Please design the seal between the left end wall of a busbar tap-off box and the flat plate that closes its cable opening. The box must reach IP54, and the air inside can get to 65 °C.

All positions are from the centre of the opening. The opening is 260 mm high and 156 mm deep, with 10 mm corner radii. The plate over it is 350 x 206 mm, of 4 mm aluminium. Four M8 screws hold the plate, 152 mm above and below the centre and 89 mm to the front and rear. They run into closed-end rivet nuts in the wall, whose heads are 16 mm across and stand 1.5 mm proud. The plate is pulled down onto those heads, so 1.5 mm is the gap to seal. Fitters take the plate off to drill it and then put it back. Yearly need: 500.

The gap is fixed at 1.5 mm by the rivet nuts' heads, so the foam's thickness decides the squeeze. The gasket is a 3 mm sheet of soft closed-cell EPDM. At the screws it is pressed by half, and the heads keep the screws from crushing it further.

A 2 mm sheet would be pressed by 25% at the screws, but too little midway along the long sides. The screws there are 304 mm apart, and even soft closed-cell EPDM, at about 10 kPa, pushes with 20 x 0.01 = 0.2 N/mm on each half of the plate. That half, 103 x 4 mm of aluminium (I = 549 mm4, E = 70 GPa), would bow 5 x 0.2 x 304^4 / (384 x 70000 x 549) = 0.58 mm under a steady load. The foam eases as the plate lifts, so they settle at about 0.3 mm. Only 0.2 mm of squeeze would be left, 10%, and an uneven wall or a thin sheet could use that up. The 3 mm sheet starts with 1.5 mm of squeeze. It pushes harder near the screws and bows the plate by about 0.75 mm, so about 0.75 mm of squeeze is left midway, a quarter. A firmer foam would bow the plate further, so the grade is one that needs no more than about 10 kPa to press it by 25%.

The gasket is die-cut in one piece, so no corner has a joint that could leak. Its outline is the plate's, 350 x 206 mm. The inner opening is 270 x 166 mm, 5 mm back from the wall's opening on every side, so a gasket laid slightly off does not hang into the cable entry. That leaves foam 40 mm wide above and below the opening and 20 mm wide at the front and rear.

Four 17 mm holes clear the 16 mm heads; foam lying over them would keep the plate off its stops. Between each hole and the opening there is still over 10 mm of foam. Water that creeps in along a screw's thread ends in the closed nut.

The part in OpenSCAD (millimetres):

```openscad
// End gasket.

$fn = 96;

END_FOAM = 3;  // soft closed-cell EPDM, squeezed to 1.5 at the screws
SEAL_W = 10;
PM = [-1, 1];
END_SCREW_Y = 152;
END_PLATE = [350, 206];
END_OPENING = [260, 156];
END_SCREWS = [for (i = PM, j = PM) [END_SCREW_Y * i, 89 * j]];

size = END_PLATE;
t = END_FOAM;
hole = 17;
places = END_SCREWS;
opening = [for (side = END_OPENING) side + SEAL_W];
r = 4;

// A centred rectangle; r rounds its corners.
module pad(size, r) {
    offset(r = r)
        square([size[0] - 2 * r, size[1] - 2 * r], center = true);
}

module holes(d, places) {
    for (p = places)
        translate(p)
            circle(d = d);
}

linear_extrude(height = t)
    difference() {
        pad(size, r);
        holes(hole, places);
        pad(opening, r);
    }
```
